- Keeps air from slipping round the back of a heat exchanger cell, from one stream into the other.
- Datum: the centre of the cell's rear face.
- That face is a flat metal octagon, 454 × 228 mm with 45° slopes: corners at (±227, ±12) and (±125, ±114). Its rim is bent forwards with a 2 mm outer radius.
- Behind it stands a flat steel wall, 2 mm away when the cell is home.
- The cell slides in from the front, held 14 mm high to pass over the lip of a drip pan, and is then lowered behind the lip, which leaves it 0.5 mm of play forwards. The foam gasket of the shut door then presses it home with about 85 N. It comes out the same way for cleaning.
- Up to 300 Pa between neighbouring chambers round the rim.
- Damp air, −5 to 20 °C.
- 4,000 a year.

Two flat faces with 2 mm between them ask for a flat foam ring. I take soft EPDM foam 3 mm thick, which the wall squeezes by a third. On the way in it touches only over the last millimetre. But the cell can drop behind the pan's lip only when the foam is already squeezed by 0.5 mm or more, so the foam rubs 14 mm down the wall, and up it again when the cell comes out.

The ring follows the octagon 0.5 mm inside its edge, so no foam hangs over to catch. It is 8 mm wide, which carries it well past the rounded rim on to flat metal. Its area is about 90 cm², and at 8 kPa it pushes the cell forwards with some 72 N. With the door open, that moves the cell 0.5 mm on to the lip and leaves the foam squeezed by only a sixth; the shut door's 85 N outweighs the 72 N and brings back the third.

It is cut in one piece on a steel-rule die, so there are no joints at the corners, and stuck to the cell so that it comes out with it. The glue must also take the rubbing on the wall: even a drag as great as the full push of 72 N is only 8 kPa over the ring, far less than the acrylic adhesive of a foam tape holds.

CAD program (FreeCAD, mm):

```python
"""Cell gasket."""

from math import sqrt
import FreeCAD as App
import Part
from FreeCAD import Vector

T = 1  # sheet; every bend has an inside radius of one thickness
H = T / 2
CELL_L = 454
CELL_H = 228
CELL_NOSE = 24


def cell_outline(inset=0):
    """Anticlockwise from the right nose's upper corner."""
    a, b, s = CELL_L / 2 - inset, CELL_H / 2 - inset, (CELL_L + CELL_NOSE) / 2 - inset * sqrt(2)
    half = [(a, s - a), (s - b, b), (b - s, b), (-a, s - a)]
    return half + [(-x, -y) for x, y in half]


def prism(outline, z, height):
    points = [Vector(x, y, z) for x, y in outline]
    wire = Part.makePolygon(points + points[:1])
    return Part.Face(wire).extrude(Vector(0, 0, height))


result = prism(cell_outline(H), -3, 3).cut(prism(cell_outline(H + 8), -3, 3))
Part.show(result)
```
